This is the fixed body of a quadcopter's brushless motor; it carries the stator and the bearings of the rotor around it. Heights are from the arm's top face, on the motor's axis. Four M3 screws come up through the arm on a 12 mm square and reach 7 mm above that face. Two bearings, 5 × 11 × 5 mm, sit at 3 to 8 and 24 to 29. The stator has a 13.04 mm bore, stands from 13 to 28, and its windings hang down to 10.5. The rotor's ring, 33.2 mm in bore, turns round all this from 8 upward. Three leads leave on one side under a cover 8.4 mm wide. The rotor pulls up with 40 N through the lower bearing, and the stator reacts 0.55 N m. Cooling air must enter from below, with dust about. Yearly need: 800.

Both bearings and the stator must share one axis, so the base is a turned column with a flange, in aluminium 7075-T6, with its foot and openings milled afterwards.

The bearing seats are 10.985 mm, a light press on 11 mm rings. Between them the bore drops to 9.6 mm, which leaves a shoulder at each seat. The upward 40 N pushes the lower bearing against its shoulder, so the press fit does not have to hold it.

The column is 13 mm outside, for bonding the stator, and a 13.8 mm step at height 13 sets the stator's level. The flange is 31.8 mm across, 0.7 mm clear of the turning ring all round, and its top lies 1 mm below the windings.

Below it, a four-lobed foot puts metal round the M3 threads, which the screws fill for 7 mm. Three curved vents let air in, and an 8.5 mm notch takes the lead cover.

The model, in build123d:

```python
"""Motor base."""

import math
from build123d import *

MOTOR_SQUARE = 12
FOOT_D, FOOT_H, LOBE_D, LOBE_BLEND = 17, 6.2, 6.6, 2.6
FLANGE_D, FLANGE_FLAT_D, FLANGE_RIM, FLANGE_TOP = 31.8, 25, 7.8, 9.5
BASE_VENT_R, BASE_VENT_W, BASE_VENT_ARC, NOTCH_R, NOTCH_W, NOTCH_CORNER = 12.8, 3.6, 44, 9.4, 8.5, 1.6
COLUMN_D, SHOULDER_D, COLUMN_BORE, COLUMN_TOP = 13, 13.8, 9.6, 29
BEARING_W = 5
BEARING_SEAT = 10.985
LOW_BEARING_Z = 3
STATOR_Z = 13
LEAD_IN = 0.3
UP = (Align.CENTER, Align.CENTER, Align.MIN)


def square(side):
    return [(sx * side / 2, sy * side / 2) for sx, sy in ((1, 1), (-1, 1), (-1, -1), (1, -1))]


def outline(points):
    """A polygon where its points put it, facing up whichever way round they run."""
    twice_area = sum(a[0] * b[1] - b[0] * a[1] for a, b in zip(points, points[1:] + points[:1]))
    return Face(Wire.make_polygon(points if twice_area > 0 else points[::-1]))


def foot_outline():
    with BuildSketch() as foot:
        Circle(FOOT_D / 2)
        with Locations(square(MOTOR_SQUARE)):
            Circle(LOBE_D / 2)
        fillet([v for v in foot.vertices() if abs(math.hypot(v.X, v.Y) - FOOT_D / 2) < 0.01 and min(abs(v.X), abs(v.Y)) > 1], LOBE_BLEND)
    return foot.sketch


seat, column, c = BEARING_SEAT / 2, COLUMN_D / 2, LEAD_IN
low_shoulder, high_shoulder = LOW_BEARING_Z + BEARING_W, COLUMN_TOP - BEARING_W
with BuildPart() as base:
    with BuildSketch(Plane.XZ):
        add(outline([(seat + c, 0), (FLANGE_FLAT_D / 2, 0), (FLANGE_FLAT_D / 2, FOOT_H), (FLANGE_D / 2, FLANGE_RIM), (FLANGE_D / 2, FLANGE_TOP),
                     (SHOULDER_D / 2, FLANGE_TOP), (SHOULDER_D / 2, STATOR_Z), (column, STATOR_Z), (column, COLUMN_TOP - c), (column - c, COLUMN_TOP),
                     (seat + c, COLUMN_TOP), (seat, COLUMN_TOP - c), (seat, high_shoulder), (COLUMN_BORE / 2, high_shoulder),
                     (COLUMN_BORE / 2, low_shoulder), (seat, low_shoulder), (seat, c)]))
    revolve(axis=Axis.Z)
    with BuildSketch():
        Circle(FLANGE_D / 2)
        add(foot_outline(), mode=Mode.SUBTRACT)
    extrude(amount=FOOT_H, mode=Mode.SUBTRACT)
    with BuildSketch():                                     # three vents, and the notch for the leads
        for angle in (90, 180, 270):
            SlotArc(Edge.make_circle(BASE_VENT_R, start_angle=angle - BASE_VENT_ARC / 2, end_angle=angle + BASE_VENT_ARC / 2), BASE_VENT_W)
        with Locations((NOTCH_R + FLANGE_D / 4, 0)):
            RectangleRounded(FLANGE_D / 2, NOTCH_W, NOTCH_CORNER)
    extrude(amount=FLANGE_TOP, mode=Mode.SUBTRACT)
    with Locations(square(MOTOR_SQUARE)):                   # M3
        Cylinder(1.5, FLANGE_TOP, align=UP, mode=Mode.SUBTRACT)

result = base.part
```
